A switchgear door is taken off by lifting it 16 mm and pulling it forward. In its left half stands a sheet steel hood, 300 mm wide, 1.52 mm thick, whose flat sides run 190 mm forward from the door's face. Design the hold for one hand on the side of this hood; there is one on each side, at the same height, and the operator reaches in from the front.

The door weighs about 20 kg, and its centre of mass lies close to the hood's right side, so the right hand lifts nearly all of the 200 N; allow 400 N for a door that sticks. The hold must start no nearer than 30 mm to the door's face and stay behind the hood's front. Edges must be kind to fingers, and it is painted together with the hood. Yearly need: 1,200.

Fingers only need a ledge to pull up against, so this is a narrow strip rather than a closed handle. It is laser cut from 4.76 mm DC01, bent once, welded to the hood's side, and powder coated with it.

The strip as drawn stands 12 mm out from the hood. That holds only the fingertips: enough for the left hand, which steadies the door, but too little for the right, which could slip under 200 N and more easily under 400 N. HOOK_W must become 22 mm, so that the fingers bear almost up to their first joint; the door's edge, 23 mm from the hood's left side, allows hardly more. With 400 N at half the width, the weld sees only 400 × 6 = 2,400 N mm as drawn and 400 × 11 = 4,400 N mm at 22 mm, spread along the strip.

It is 115 mm long, for a hand's four fingers. The rear 85 mm is level and takes the lift. The front 30 mm rises by 18 mm, so fingers coming from the front slide in under it. The bend has an 8 mm inner radius.

Both sides use the same piece, because it is a plain extruded shape with no hand. Tumbling takes off the cut edges before welding.

The part in CadQuery (millimetres):

```python
"""Hood handle. Finger ledge on each side of the hood, by which the door is lifted.

Drawn about the rear end of its underside, which stands 40 mm in front of the door's face; y runs back, z up.
"""

import math

import cadquery as cq

LINK = 4.76
HOOK_W = 12

r = 8
bend = math.atan2(18, 30)
inner = (-85 + LINK * math.tan(bend / 2), LINK)
outer = (-85, 0)

# Section of the bent strip: the points run back along its underside, and forward again along its top.
section = [
    (-115, 18),
    outer,
    (0, 0),
    (0, LINK),
    inner,
    (-115 + LINK * math.sin(bend), 18 + LINK * math.cos(bend)),
]

handle = (
    cq.Workplane("YZ")
    .polyline(section)
    .close()
    .extrude(HOOK_W)
    .edges("|X")
    .edges(cq.selectors.NearestToPointSelector((HOOK_W / 2, *inner)))
    .fillet(r)
    .edges("|X")
    .edges(cq.selectors.NearestToPointSelector((HOOK_W / 2, *outer)))
    .fillet(r + LINK)
)

result = handle
```
